A small motor drives a plastic worm wheel through this part at 8,400 rpm and 17 mN m, in both directions, greased. All lengths run along the motor's shaft from its face. The shaft is 2.3 mm thick and 12 mm long, and a boss round it stands 2 mm proud. The wheel has 55 right-hand teeth of normal module 0.7 at a helix angle of 14°, is 5 mm wide, turns 27.5 times slower, and has its axis 22.74 mm to the side, at 22 mm. A ball bearing of 3 × 7 × 3 mm begins at 33.5 mm and takes the thrust both ways: 17 N rated, 25 N at the current limit. Motor and worm go in together through a 7.8 mm bore. Make 120,000 a year.

With 55 teeth and a ratio of 27.5, the thread needs two starts. A 14° lead angle then sets the pitch diameter: 2 × 0.7 / sin 14° = 5.8 mm. The tips measure 7.2 mm and pass the 7.8 mm bore.

The thread slides at about 2.6 m/s, so I want metal that runs well on plastic and carries heat away. Free-cutting brass does both, and it turns from bar in one chucking, which keeps bore, thread and journal true to each other.

The hub starts at 2.5 mm, clear of the motor's boss. Its 2.28 mm bore presses on the shaft over about 9 mm, past the lead-in.

The thread is 8 mm long, centred on the wheel, with its far end chamfered so that it screws into mesh. A 3.9 mm neck carries on to the bearing and ends in a shoulder that pushes on the inner ring. The 3.006 mm journal is a light press, which takes the thrust the other way.

The model, in FreeCAD:

```python
"""Worm."""

import math
import FreeCAD as App
import Part
from FreeCAD import Vector

JOURNAL_OVER = 0.006
WORM_MODULE = 0.7
WORM_STARTS = 2
WORM_PITCH_D = 5.8
WORM_HELIX = math.degrees(math.asin(WORM_STARTS * WORM_MODULE / WORM_PITCH_D))
WORM_PITCH = math.pi * WORM_MODULE / math.cos(math.radians(WORM_HELIX))
WORM_LEAD = WORM_STARTS * WORM_PITCH
WORM_FLANK = math.degrees(math.atan(math.tan(math.radians(20)) / math.cos(math.radians(WORM_HELIX))))
WORM_START, WORM_BORE_END, WORM_HUB_END, WORM_MESH, WORM_SEAT = 2.5, 12.5, 14, 22, 33.5  # along the motor's shaft, from its face
WORM_HUB_D, WORM_BORE, WORM_DRILL, WORM_NECK_D, WORM_THREAD_L, WORM_CHAMFER = 5.4, 2.28, 2.15, 3.9, 8, 0.6
TIP_BEARING_BORE = 3
TIP_BEARING_W = 3


def tan(degrees):
    return math.tan(math.radians(degrees))


def outline(points):
    return Part.Face(Part.makePolygon([Vector(r, 0, z) for r, z in points + points[:1]]))


def turned(points):
    """A (radius, height) outline revolved about the z axis."""
    return outline(points).revolve(Vector(0, 0, 0), Vector(0, 0, 1), 360)


def bore(mouth, bottom, d):
    """A hole, d across at its mouth, with a lead-in."""
    lead = math.copysign(0.3, bottom - mouth)
    return turned([(0, mouth), (d / 2 + 0.3, mouth), (d / 2, mouth + lead), (d / 2, bottom), (0, bottom)])


def helix(r, z):
    """One turn of the thread's helix, from (r, 0, z)."""
    curve = Part.makeHelix(WORM_LEAD, WORM_LEAD, r).Edges[0].Curve
    curve.translate(Vector(0, 0, z))
    return curve


def screwed(points, first, last):
    """A (radius, height) outline screwed about the z axis, from turn first to turn last."""
    curves = [helix(r, z) for r, z in points]
    sides = [a.makeRuledSurface(b).toShape() for a, b in zip(curves, curves[1:] + curves[:1])]
    faces = [outline(points).translated(Vector(0, 0, turn * WORM_LEAD)) for turn in (first, last)]
    for turn in range(first, last):
        faces += [side.translated(Vector(0, 0, turn * WORM_LEAD)) for side in sides]
    solid = Part.Solid(Part.Shell(faces))
    if solid.Volume < 0:
        solid.reverse()
    return solid


def make_worm():
    tip, root, pitch = WORM_PITCH_D / 2 + WORM_MODULE, WORM_PITCH_D / 2 - 1.25 * WORM_MODULE, WORM_PITCH_D / 2
    half = lambda r: WORM_PITCH / 4 + (r - pitch) * tan(WORM_FLANK)
    hub, neck, journal, end = WORM_HUB_D / 2, WORM_NECK_D / 2, (TIP_BEARING_BORE + JOURNAL_OVER) / 2, WORM_SEAT + TIP_BEARING_W
    first, last = WORM_MESH - WORM_THREAD_L / 2, WORM_MESH + WORM_THREAD_L / 2

    groove = screwed([(root, -half(root)), (tip + 0.2, -half(tip + 0.2)), (tip + 0.2, half(tip + 0.2)), (root, half(root))], -2, 2)

    worm = turned([(0, first), (tip, first), (tip, last - WORM_CHAMFER), (tip - WORM_CHAMFER, last), (0, last)])
    worm.rotate(Vector(0, 0, 0), Vector(0, 0, 1), 180)  # keeps the seam clear of the grooves' joints
    for start in range(WORM_STARTS):
        worm = worm.cut(groove.translated(Vector(0, 0, WORM_MESH + start * WORM_PITCH)))

    shaft = turned([(0, WORM_START), (hub, WORM_START), (hub, WORM_HUB_END), (neck, WORM_HUB_END), (neck, WORM_SEAT), (journal, WORM_SEAT), (journal, end - 0.3), (journal - 0.3, end), (0, end)])
    worm = worm.fuse(shaft).removeSplitter()

    drill = WORM_DRILL / 2
    worm = worm.cut(bore(WORM_START, WORM_BORE_END, WORM_BORE))
    worm = worm.cut(turned([(0, WORM_BORE_END), (drill, WORM_BORE_END), (drill, WORM_BORE_END + 0.5), (0, WORM_BORE_END + 0.5 + drill * tan(31))]))
    return worm.removeSplitter()


result = make_worm()
Part.show(result)
```
